- Joins a strut's lower ball stud to its drive housing and admits the measuring light. Heights are from the ball's centre.
- Stud: M2, 3.5 mm long, Ø3 shoulder at 4.6 mm. The strut swings 7° over a joint housing ending at 4.5 mm, with a mouth Ø8.6 mm and 1 mm deep.
- Drive housing: titanium, Ø14 mm, end face at 14.8 mm, M11 × 0.5 internal thread 3.4 mm deep. A Ø7 nut inside and the stem through it reach down to 16.1 mm.
- Light: climbs at 55° to the axis and meets it at 14.3 mm. Its sensor flange, 1 mm thick, slides on a seat square to the beam, 4.9 mm from the axis, under two M1.6 × 4 screws 8 mm apart, 1 mm below the beam. The sensor faces out of the hexapod, in line with the cross hole through the stud's ball.
- Fold mirror: N-BK7 prism, 3 mm wide, base at 12.3 mm, back face 1.5 mm behind the axis, bonded.
- Load: 13 N.
- 4 K to 300 K, 1e-9 mbar, no trapped gas, non-magnetic. 360 a year.

Stud, mirror, sensor and drive all meet in this piece, so it is turned from one bar and then milled and drilled. Before milling, the blank is screwed up tight with its stud and drive housing and scribed from the stud's cross hole, and they stay a set: the threads alone would leave the sensor facing anywhere, even into the next strut. Titanium grade 5 shrinks with the drive housing and much as N-BK7 does, which spares the mirror's bond.

A Ø6 stub, 3.4 mm long, takes the stud and lifts the Ø14 body to 8 mm above the ball. At 7° of swing the body's edge dips to about 7.1 mm, clear of the joint housing at 4.5 mm. The stub's edge dips to 4.2 mm, into the housing's mouth, but stays above its floor at 3.5 mm and reaches only 3.6 mm out of the mouth's 4.3 mm radius.

The M11 spigot is bored to Ø9 to clear the Ø7 nut. Its thinnest wall is 0.65 mm, where 13 N over 19.7 mm² is 0.7 MPa. Molybdenum disulphide stops it galling. Two notches in the rim take a spanner.

The mirror stands in a pocket 0.5 mm deep, against its back wall. A sloping flat carries the flange, and a Ø1.6 hole admits the beam.

A Ø1.2 side hole vents the stud's blind hole, and a Ø1 hole links the cavity to it. The flange's screw holes break into the cavity.

The part in CadQuery (millimetres):

```python
"""Foot cap. z = 0 is the underside of the 14 mm body, 8 mm above the ball's centre; the sensor is on the +X side."""

import math

import cadquery as cq

NECK_L = 4.6
M16_CORE = 1.25
M16_DEPTH = 3.6
M2_CORE = 1.6
M2_DEPTH = 4.2
CAP_Z = 8
HOUSING_Z = 14.8
CAP_H = HOUSING_Z - CAP_Z
HOUSING_D = 14
ROD_D = 6
STRUT_THREAD = 11
SPIGOT_L = 3
RELIEF_W, RELIEF_DEPTH = 1, 0.35
EDGE = 0.2
CAP_NOTCH_W, CAP_NOTCH_H, CAP_NOTCH_DEPTH = 2.5, 2.2, 1.3
BEAM_ANGLE, FACE_TOP, PORT_DOWN = math.radians(35), 5.8, 3.6
CAVITY_D, CAVITY_Z, CAP_HOLE_Z, BEAM_HOLE, PORT_DEPTH = 9, 4.8, 3, 1.6, 5.2
FACE_END, CAVITY_VENT_D, CAVITY_VENT_R = -5.5, 1, 3.6
VENT_D, VENT_Z, VENT_TURN = 1.2, 2.3, 130
FLANGE_SCREWS = ((-4, -1), (4, -1))
PRISM = 3
PRISM_Z = 4.3
PRISM_SEAT = (2.7, 4.8)
PRISM_CORNER = 0.8
PORT = cq.Workplane(cq.Plane(
    origin=(HOUSING_D / 2 - PORT_DOWN * math.sin(BEAM_ANGLE), 0, FACE_TOP - PORT_DOWN * math.cos(BEAM_ANGLE)),
    xDir=(0, 1, 0),
    normal=(math.cos(BEAM_ANGLE), 0, -math.sin(BEAM_ANGLE)),
))


def section(*points):
    """Half section of a round piece, from (diameter, z) points."""
    return cq.Workplane("XZ").polyline([(d / 2, z) for d, z in points]).close()


def spigot(d, z, way):
    """Section points of a fine-threaded spigot, from its relief to its chamfered end."""
    root = d - 2 * RELIEF_DEPTH
    steps = (root, 0), (root, RELIEF_W), (d, RELIEF_W), (d, SPIGOT_L - EDGE), (d - 2 * EDGE, SPIGOT_L)
    return [(dia, z + way * along) for dia, along in steps]


CAP_LOW = NECK_L - CAP_Z
CAP_OUTSIDE = [(ROD_D - 2 * EDGE, CAP_LOW), (ROD_D, CAP_LOW + EDGE), (ROD_D, 0), (HOUSING_D - 2 * EDGE, 0), (HOUSING_D, EDGE),
               (HOUSING_D, CAP_H - EDGE), (HOUSING_D - 2 * EDGE, CAP_H)]
VENT_X, VENT_Y = math.cos(math.radians(VENT_TURN)), math.sin(math.radians(VENT_TURN))
CAP_VENT = cq.Workplane(cq.Plane(
    origin=(HOUSING_D / 2 * VENT_X, HOUSING_D / 2 * VENT_Y, VENT_Z),
    xDir=(0, 0, -1),
    normal=(VENT_X, VENT_Y, 0),
))
CAVITY_VENT = cq.Workplane("XY", origin=(CAVITY_VENT_R * VENT_X, CAVITY_VENT_R * VENT_Y, CAVITY_Z))


def prism_seat():
    """Pocket for the fold mirror, which is bonded against its back wall."""
    return (
        cq.Workplane("XY", origin=(-PRISM / 2, 0, PRISM_Z))
        .box(*PRISM_SEAT, PRISM, centered=(False, True, False))
        .edges("|Z")
        .fillet(PRISM_CORNER)
    )


stud_hole = (0, CAP_HOLE_Z), (M2_CORE, CAP_HOLE_Z), (M2_CORE, CAP_LOW + M2_DEPTH), (2, CAP_LOW + M2_DEPTH), (2, CAP_LOW)
cap = section(
    *CAP_OUTSIDE, *spigot(STRUT_THREAD, CAP_H, 1), (CAVITY_D, CAP_H + SPIGOT_L), (CAVITY_D, CAVITY_Z), (0, CAVITY_Z), *stud_hole
).revolve(360, (0, 0, 0), (0, 1, 0))

# spanner notches
notches = (
    cq.Workplane("XY", origin=(0, 0, CAP_H))
    .polarArray(HOUSING_D / 2, VENT_TURN, 360 - 2 * VENT_TURN, 2)
    .slot2D(2 * CAP_NOTCH_DEPTH, CAP_NOTCH_W)
    .extrude(-CAP_NOTCH_H)
)
cap = cap.cut(notches).cut(prism_seat())

port_face = PORT.center(0, FACE_END).box(HOUSING_D, HOUSING_D, HOUSING_D, centered=(True, False, False))
cap = cap.cut(port_face)
cap = cap.copyWorkplane(PORT).hole(BEAM_HOLE, PORT_DEPTH)
cap = cap.copyWorkplane(PORT).pushPoints(FLANGE_SCREWS).cboreHole(M16_CORE, 1.6, M16_DEPTH, PORT_DEPTH)

cap = cap.copyWorkplane(CAP_VENT).hole(VENT_D, HOUSING_D / 2)  # vents the stud's hole
cap = cap.copyWorkplane(CAVITY_VENT).hole(CAVITY_VENT_D, CAVITY_Z - VENT_Z)

result = cap
```
